The electrical cabinet of a sewing machine fills one bay of its welded steel frame. It needs a closed top that keeps lint out and lets three bundles of cable through.

Measure from the rear face of the cabinet's front wall, and sideways from the machine's centreline.
- Two rear posts begin 162 mm behind the wall.
- Frame rails run front to rear above both sides, their undersides level with the top's upper face, from 380 to 440 mm out.
- A 60 mm square rail joins the rear posts, its front face level with theirs and its underside level with the top's upper face. Its corners are rounded to 8 mm.
- The cables rise 122 mm behind the wall at 58 mm to each side, and 32 mm behind it at 330 mm to the right. Each bundle has a rubber bushing for a 44 mm hole.
- It carries only the cables.
- The cabinet is welded and painted with the frame.

Yearly need: 150.

This is a cover with three holes, so I keep it a flat blank. It is 2 mm DC01 sheet, laser-cut with its holes in one pass, and needs no bending because the front wall and the rails stiffen all four of its edges.

The blank is 182 x 856 mm. It fills the 162 mm from wall to posts, laps under the rear rail between them, and reaches 428 mm to each side. That laps 48 mm under the side rails, so the weld has a face to lie on, and stays 12 mm inside their outer edges.

A straight rear edge would end where the rear rail's rounded corner begins, which leaves a slot of 3.3 mm over the 760 mm between the posts, and lint can fall through. So the blank reaches 20 mm further back between the posts, over a width of 756 mm. There it laps 12 mm under the flat of that rail and is tack-welded to it. The posts are of the same tube as the rail, so the lap's roots are rounded to 8 mm to follow their corners, and the weld to each post fills the 2 mm left beside it.

With its lap the blank is 20 mm deeper than the way in between wall and post. It goes in from the side tilted by 30 degrees, before the cabinet's side sheets, and swings up under the rail.

The three 44 mm holes take the bushings, which keep the cut edge off the cables. Mild sheet welds to the frame and takes the same paint, which goes on after welding so that the seams are covered too.

CAD program (FreeCAD, mm):

```python
"""Cabinet roof.

x runs to the rear, with the rear face of the cabinet's front wall at x = 1118; y runs to the left from the
machine's centreline, and z up from the roof's upper face.
"""

import math
import FreeCAD as App
import Part
from FreeCAD import Vector

TUBE, TUBE_R = 60, 8
WALL_X = 1084
REAR_X = 1310
SIDE_Y = 410
WALL_FACE, WALL_T, SKIN = WALL_X + TUBE / 2, 4, 2
CABINET_HALF = SIDE_Y + TUBE / 2
LAP, LAP_HALF = 20, SIDE_Y - TUBE / 2 - 2              # under the rear rail, 2 clear of the posts
ROOF_WAY = (1240, 58)
WAY_D = 44
CHAIN_Y = -330
CHAIN_WAY_X = 1150


def mirrored(half):
    """A closed outline from its half on the +v side."""
    return half + [(p[0], -p[1], *p[2:]) for p in half[::-1]]


def outline(points, z):
    """A face through the points, with their corners rounded."""
    corners = []
    for i, (x, y, r) in enumerate(points):
        here = Vector(x, y, z)
        back, on = ((Vector(p[0], p[1], z) - here).normalize() for p in (points[i - 1], points[(i + 1) % len(points)]))
        half = back.getAngle(on) / 2
        reach = r / math.tan(half)
        middle = here + (back + on).normalize() * (r / math.sin(half) - r)
        corners.append((here + back * reach, middle, here + on * reach))
    edges = []
    for (start, middle, end), following in zip(corners, corners[1:] + corners[:1]):
        edges.append(Part.Arc(start, middle, end).toShape())
        edges.append(Part.LineSegment(end, following[0]).toShape())
    return Part.Face(Part.Wire(edges))


ROOF_WAYS = mirrored([ROOF_WAY]) + [(CHAIN_WAY_X, CHAIN_Y)]


def make_cabinet_roof():
    front, posts, half = WALL_FACE + WALL_T, REAR_X - TUBE / 2, CABINET_HALF - 12
    # the lap's roots follow the posts' rounded corners
    points = mirrored([(front, half, 2), (posts, half, 2), (posts, LAP_HALF, TUBE_R), (posts + LAP, LAP_HALF, 2)])
    roof = outline(points, -SKIN).extrude(Vector(0, 0, SKIN))
    ways = [Part.makeCylinder(WAY_D / 2, SKIN + 2, Vector(x, y, -SKIN - 1)) for x, y in ROOF_WAYS]
    return roof.cut(ways)


result = make_cabinet_roof()
Part.show(result)
```
